A hand-held spring clamp presses a filter funnel onto its base, and this is its upper, outer half. From the pivot axis, the funnel's axis is 46 mm forward and its 59 mm flange, under a 49 mm neck, has its top 11 mm up; the clamp slides on from the side and presses there with 57 N, shared by both sides of the neck. The lower half, 43.4 mm wide, swings between this one's sides on a 10 mm pin whose end screws need outer faces 50 mm apart. Two springs push up 15 mm behind the pivot and 11 mm above it, with up to 135 N each, and a hand squeezes the two handles with up to 51 N, about 70 mm from the handle's root. It is wiped with water and ethanol; 4,500 a year.

A channel pressed from one sheet gives fork, pivot ears and handle in a single piece. I use 3 mm 5052-H32 aluminium, which bends well, and anodise it.

The fork is a U slot 53 mm wide, centred on the funnel, which leaves 2 mm round the neck. Sides turned down 12 mm stiffen it and flare by 15° to clear the flange. At the pivot they are 44 mm apart inside, 0.3 mm clear of the lower half on each side, and reach down round 10.2 mm holes.

The handle slopes down at 49°. It is 27 mm wide and arched to fit the palm; a thumb dent stiffens its root, and a 6 mm hole hangs it up. At the root, 51 N × 70 mm on a flat 27 × 3 mm section gives 88 MPa. The reliefs beside the bend raise this, so they are 8 mm wide with round ends. I estimate 165 MPa there against a yield of about 193. That, and the sheet under the spring ends, must be tested.

CAD program (CadQuery, mm):

```python
"""Upper lever."""

from math import cos, radians, sin, tan

import cadquery as cq

FLANGE_TOP = 5  # this and the pivot's place count from the filter's seat, on the funnel's axis; LENGTH, HOLE and DENT_L from the handle's root, down its slope; all else from the pivot axis
PIVOT_X, PIVOT_Z, SHEET, BEND_R = 46, -6, 3, 3  # the sheet's gauge
TOP = FLANGE_TOP + SHEET - PIVOT_Z
HALF_W, KINK_R, WALL_H = 25, 12, 12
ROOT_R, HANG_D, JOIN_X, OVERRUN = 4, 6, 10, 10
KINK, FLARE, FRONT, NOTCH, REAR = -7, 15, -58, 53, 24
RELIEF = (7, 8, 3.9)  # wide round reliefs beside the handle's bend
ROOT, SLOPE, ARCH, LENGTH, WIDTH, TIP, HOLE = 30, 49, 24, 106, 27, 10, 89
DENT_R, DENT_L, DENT_ANGLE = 12, 30, 9
PIN_HOLE = 10.2


def outline(points):
    """A closed sketch through the corners; a third number rounds a corner."""
    corners = [p[:2] for p in points]
    sketch = cq.Sketch().polygon(corners + corners[:1])
    for a, b, radius in (p for p in points if len(p) == 3):
        sketch = sketch.vertices(cq.selectors.NearestToPointSelector((a, b, 0))).fillet(radius).reset()
    return sketch


def flipped(points):
    """The same corners on the other side of the first axis, in the opposite order."""
    return [(a, -b, *rest) for a, b, *rest in reversed(points)]


def channel(inset, depth=30):
    """The room within the lever's back and flared sides, so far inside their outer face."""
    half, kink, front = HALF_W - inset, KINK - inset * tan(radians(FLARE / 2)), FRONT - OVERRUN
    side = [
        (front, half + (kink - front) * tan(radians(FLARE))),
        (kink, half, KINK_R + inset),
        (REAR + OVERRUN - inset, half),
    ]
    return (
        cq.Workplane("XY", origin=(0, 0, TOP - inset))
        .placeSketch(outline(side + flipped(side)))
        .extrude(-depth)
        .faces(">Z")
        .edges()
        .filter(lambda e: abs(e.Center().y) > 1)
        .fillet(BEND_R + SHEET - inset)
    )


# The plane of the handle: x runs down its middle, z out of its upper side.
slope = cq.Plane(
    origin=(ROOT, 0, TOP),
    xDir=(cos(radians(SLOPE)), 0, -sin(radians(SLOPE))),
    normal=(sin(radians(SLOPE)), 0, cos(radians(SLOPE))),
)


def handle(below, width):
    """All that lies under the lever's floor and its arched handle, so far below their upper face."""
    r, half = ARCH - below, width / 2
    edge = r * (1 - (half / r) ** 2) ** 0.5 - ARCH
    form = (
        cq.Workplane(cq.Plane(origin=slope.origin, xDir=(0, 1, 0), normal=slope.xDir))
        .workplane(offset=-200)
        .moveTo(-half, edge)
        .threePointArc((0, -below), (half, edge))
        .lineTo(half, -200)
        .lineTo(-half, -200)
        .close()
        .extrude(400)
    )
    room = cq.Workplane("XY", origin=(JOIN_X, 0, TOP - 110)).box(
        150, 60, 110 - below, centered=(False, True, False)
    )
    form = form.intersect(room).faces(">Z").edges("%ELLIPSE").fillet(ROOT_R + SHEET - below)
    # the thumb dent, which stiffens the root
    dent = (
        cq.Workplane(slope)
        .transformed(offset=(DENT_L, 0, 0), rotate=(0, -DENT_ANGLE, 0))
        .transformed(offset=(1.5 * DENT_L, 0, DENT_R), rotate=(0, -90, 0))
        .circle(DENT_R + below)
        .extrude(3 * DENT_L)
    )
    return form.cut(dent).faces("%CYLINDER").faces(">Z").edges().fillet(BEND_R + SHEET - below)


def fork():
    """Plan of the lever's body: the notch that passes the filter holder, and a relief at each side of the handle."""
    deep, wide, radius = RELIEF
    height = 4 * TOP
    notch = (
        cq.Workplane("XY", origin=(-PIVOT_X - NOTCH / 2, 0, -height / 2))
        .slot2D(2 * NOTCH, NOTCH)
        .extrude(height)
    )
    reliefs = (
        cq.Workplane("XY", origin=(REAR, 0, -height / 2))
        .rarray(1, WIDTH + wide, 1, 2)
        .rect(2 * deep, wide)
        .extrude(height)
        .edges("|Z")
        .fillet(radius)
    )
    return (
        cq.Workplane("XY", origin=(FRONT, 0, 0))
        .box(REAR - FRONT, 4 * HALF_W, height, centered=(False, True, True))
        .cut(notch)
        .edges("|Z")
        .edges(cq.selectors.BoxSelector((FRONT - 1, -NOTCH / 2 - 1, -1), (FRONT + 1, NOTCH / 2 + 1, 1)))
        .fillet(3)
        .cut(reliefs)
    )


UPPER_SIDE = [
    (FRONT, TOP + 1),
    (FRONT, TOP - WALL_H, 2),
    (-21, TOP - WALL_H, 6),
    (-7, -10, 7),
    (5, -10, 7),
    (REAR, 1, 2),
    (REAR, TOP + 1),
]

# The handle's outline lies in its slope and is carried along X.
edge = (
    cq.Workplane(slope)
    .moveTo(-40, -WIDTH / 2)
    .lineTo(LENGTH - TIP, -WIDTH / 2)
    .tangentArcPoint((TIP, TIP))
    .lineTo(LENGTH, WIDTH / 2 - TIP)
    .tangentArcPoint((-TIP, TIP))
    .lineTo(-40, WIDTH / 2)
    .close()
    .val()
)
blank = cq.Solid.extrudeLinear(
    cq.Face.makeFromWires(edge.translate(cq.Vector(-60, 0, 0))), cq.Vector(120, 0, 0)
)
hang_hole = cq.Workplane(slope).workplane(offset=-5).center(HOLE, 0).circle(HANG_D / 2).extrude(10)
grip = (
    handle(0, WIDTH + 2)
    .cut(handle(SHEET, WIDTH + 4))
    .intersect(cq.Workplane(obj=blank))
    .cut(hang_hole)
)

side = cq.Workplane("XZ", origin=(0, 2 * HALF_W, 0)).placeSketch(outline(UPPER_SIDE)).extrude(4 * HALF_W)
gap = cq.Workplane("XY", origin=(JOIN_X, 0, 0)).box(REAR, WIDTH, 4 * TOP, centered=(False, True, True))
pin = cq.Workplane("XZ", origin=(0, 1.5 * HALF_W, 0)).circle(PIN_HOLE / 2).extrude(3 * HALF_W)

result = (
    channel(0)
    .cut(channel(SHEET))
    .intersect(side)
    .intersect(fork())
    .cut(gap)
    .union(grip)
    .cut(pin)
)
```
